A child slides this knob to switch a toy pistol on, and mustn't be able to pull it out, since it would be a small loose part. Taking the face of the slide switch as z 0, the switch's lever is 2.0 x 1.5 mm, stands 3 mm high and travels 2 mm lengthwise; the pistol's wall lies above it from z 1.2 to 2.6, with a round-ended slot of 12.5 x 4.7 mm centred on the travel, and the surface round about rises to z 3.9. The switch asks for about 2 N, and 100,000 knobs are needed a year.

The safest way to keep the knob in is to trap it: it goes in from inside before the pistol closes. A flange of 16 x 5.2 mm lies between switch and wall. It is 1 mm thick in a 1.2 mm gap and wider than the slot, and at either end of the travel it still reaches 0.75 mm past the slot's end.

The body is 10 x 4.4 mm with round ends, so the 12.5 mm slot allows the full 2 mm with 0.25 mm to spare at each end. It rises to 4.8 mm, and three small ribs on top reach 5.3 mm, enough for a fingertip above the surface.

Underneath, a socket of about 2.1 x 1.9 mm and 3.3 mm deep fits over the lever, close along the travel and looser across it. A hollow on either side avoids sink marks. Black ABS is moulded in a simple open-and-shut tool.

CAD program (build123d, mm):

```python
"""Switch knob."""

from math import hypot, radians, tan
from build123d import *

DRAFT = 1.5
RIB_DRAFT = 0.6
PISTOL_SLIDE = dict(size=(8.6, 4.4, 4.5), lever=(2, 1.5, 3), travel=2, pitch=2, pin=(0.6, 0.4, 3))  # SS-12D00
KNOB = (10, 4.4, 5.2)
KNOB_FLANGE = (16, 1)


def inset(outline, by):
    """The outline with every side moved inward."""
    moved = []
    for a, b, c in zip(outline[-1:] + outline[:-1], outline, outline[1:] + outline[:1]):
        u, v = (Vector(p[1] - q[1], q[0] - p[0]).normalized() for p, q in ((a, b), (b, c)))
        step = (u + v) * (by / (1 + u.dot(v)))
        moved.append((b[0] + step.X, b[1] + step.Y, *b[2:]))
    return moved


def rectangle(x0, x1, y0, y1, radius=0):
    return [(x0, y0, radius), (x1, y0, radius), (x1, y1, radius), (x0, y1, radius)]


def lofted(outline, rings, spans):
    """A solid through rings of corners. A span of two rings is ruled; one of four is a cubic from its first to its last."""
    count, cuts = len(outline), []
    radii = [p[2] if len(p) > 2 else 0 for p in outline]
    for i in range(count):
        j = (i + 1) % count
        length = hypot(outline[j][0] - outline[i][0], outline[j][1] - outline[i][1])
        taken = radii[i] + radii[j]
        whole = taken > length - 0.3 and taken
        cuts.append((radii[i] / taken, radii[i] / taken) if whole else (radii[i] / length, 1 - radii[j] / length))

    def curves(ring):
        along = lambda i, t: ring[i] + (ring[(i + 1) % count] - ring[i]) * t
        for i in range(count):
            if radii[i]:
                yield [along(i - 1, cuts[i - 1][1]), ring[i], along(i, cuts[i][0])]
            if cuts[i][0] < cuts[i][1]:
                yield [along(i, cuts[i][0]), along(i, cuts[i][1])]

    def patch(net):
        if len(net) == len(net[0]) == 2:
            (a, b), (d, c) = net
            if abs((b - a).cross(d - a).normalized().dot(c - a)) < 1e-8:
                return Face(Wire.make_polygon([a, b, c, d]))
        return Face.make_bezier_surface(net)

    nets = [list(curves(ring)) for ring in rings]
    sides = [patch([nets[k][i] for k in span]) for span in spans for i in range(len(nets[0]))]
    lids = [Face(Wire([Edge.make_bezier(*c) if len(c) > 2 else Edge.make_line(*c) for c in net])) for net in (nets[0], nets[-1])]
    solid = Solid(Shell(sides + lids))
    return solid if solid.volume > 0 else Solid(solid.wrapped.Reversed())


def level(outline, z):
    return [Vector(p[0], p[1], z) for p in outline]


def slab(outline, z0, z1, draft=DRAFT):
    """A prism with the outline at z0, which narrows toward z1 (or widens, with a negative draft)."""
    return lofted(outline, [level(outline, z0), level(inset(outline, abs(z1 - z0) * tan(radians(draft))), z1)], [(0, 1)])


def stack(outline, steps, side=1):
    """A ruled solid through (height, inset) steps of one outline."""
    return lofted(outline, [level(inset(outline, by), side * z) for z, by in steps], [(k, k + 1) for k in range(len(steps) - 1)])


def knob_pockets(grow=0):
    """The socket for the switch's lever, between two corings."""
    length, width, height = PISTOL_SLIDE["lever"]
    x, y = length / 2 + 0.08, width / 2 + 0.2
    return [slab(inset(rectangle(*xs, -y, y), -grow), -1, height + 0.3 + grow, RIB_DRAFT) for xs in ((-x, x), (x + 1, x + 2.6), (-x - 2.6, -x - 1))]


with BuildPart() as knob:
    add(stack(rectangle(-KNOB[0] / 2, KNOB[0] / 2, -KNOB[1] / 2, KNOB[1] / 2, 2.2), [(0, 0), (KNOB[2] - 0.9, 0.05), (KNOB[2] - 0.4, 0.5)]))
    add([stack(rectangle(x - 0.6, x + 0.6, -1.4, 1.4), [(KNOB[2] - 0.8, 0), (KNOB[2] + 0.1, 0.15)]) for x in (-1.8, 0, 1.8)])
    add(slab(rectangle(-KNOB_FLANGE[0] / 2, KNOB_FLANGE[0] / 2, -KNOB[1] / 2 - 0.4, KNOB[1] / 2 + 0.4, 0.6), 0, KNOB_FLANGE[1]))
    add(knob_pockets(), mode=Mode.SUBTRACT)

result = knob.part
```
